Design the hub of a track idler wheel. It turns on a fixed axle, in mud and water, on a hire machine that nobody greases.

Measure from the wheel's middle plane. A steel disc, 20 mm thick with a 70.2 mm bore, sits on the middle of the hub and is welded to it. Two sealed ball bearings, 25 × 52 × 15 mm, have their inner faces 15 mm either side of the plane. The axle between them is 32 mm in diameter. Outside each bearing goes a shaft seal, 32 × 52 × 7 mm. Fixed arms pass on both sides, 42 mm from the plane.

The track loads the wheel with up to 10 kN, square to the axle. The outer rings turn relative to the load, so they must not creep. 240 a year.

Bearing and seal share one outside diameter, 52 mm, so one plain seat at each end takes both. The seat is 23 mm deep: 15 for the bearing, 7 for the seal and 1 between them. That makes the hub 76 mm long and leaves 4 mm to the fixed arms.

A turning outer ring needs a press fit, and seats of 51.99 mm wouldn't assure one: outer rings come between 51.987 and 52 mm, so the smallest would sit 0.003 mm loose and creep. So the seats are bored to N6, 51.967 to 51.986 mm, which grips every ring by 0.001 to 0.033 mm; the model has them at 51.976 mm. The bearings are ordered with C3 clearance, as the press takes up some of it. Between the seats stands a web 30 mm wide, which sets the bearings apart. Its 44 mm bore clears the axle by 6 mm all round.

The hub is turned from hollow bar in S355, which welds well. Its outside is 70 mm, leaving 9 mm of wall round the seats. Welding the disc would pull finished seats out of round, so they keep stock until then and are bored afterwards. Small chamfers at the mouths lead bearings and seals in.

The model, in build123d:

```python
"""Idler hub. Each seat takes a bearing and a shaft seal; both are bored once the disc is welded on."""

from math import acos, sin, tan
from build123d import *

BEARING_D = 52
BEARING_PRESS = 0.024  # mid-tolerance: the seats are bored to N6, 51.967 to 51.986
HUB_D = 70
HUB_L = 76
HUB_SHOULDER = 15


def outline(*corners):
    """A face through corners (x, y) or (x, y, radius)."""
    points, runs = [Vector(c[0], c[1]) for c in corners], []
    for k, corner in enumerate(corners):
        p, r = points[k], corner[2] if len(corner) > 2 else 0
        a, b = (points[k - 1] - p).normalized(), (points[(k + 1) % len(points)] - p).normalized()
        half = acos(a.dot(b)) / 2
        runs.append([p + a * (r / tan(half)), p + (a + b).normalized() * (r / sin(half) - r), p + b * (r / tan(half))] if r else [p])
    return joined(runs)


def joined(runs):
    edges = []
    for run, following in zip(runs, runs[1:] + runs[:1]):
        if len(run) == 3:
            edges.append(Edge.make_three_point_arc(*run))
        if (run[-1] - following[0]).length > 1e-6:
            edges.append(Edge.make_line(run[-1], following[0]))
    face = Face(Wire(edges))
    return face if face.normal_at().Z > 0 else -face


def spun(*corners, mode=Mode.ADD):
    """Revolves a profile (radius, z) about z."""
    revolve(Plane.XZ * outline(*corners), Axis.Z, mode=mode)


half, seat, web = HUB_L / 2, (BEARING_D - BEARING_PRESS) / 2, 22
with BuildPart() as part:
    spun((seat + 0.5, -half), (HUB_D / 2 - 1, -half), (HUB_D / 2, 1 - half), (HUB_D / 2, half - 1), (HUB_D / 2 - 1, half), (seat + 0.5, half), (seat, half - 0.5),
         (seat, HUB_SHOULDER), (web, HUB_SHOULDER), (web, -HUB_SHOULDER), (seat, -HUB_SHOULDER), (seat, 0.5 - half))

result = part.part
```
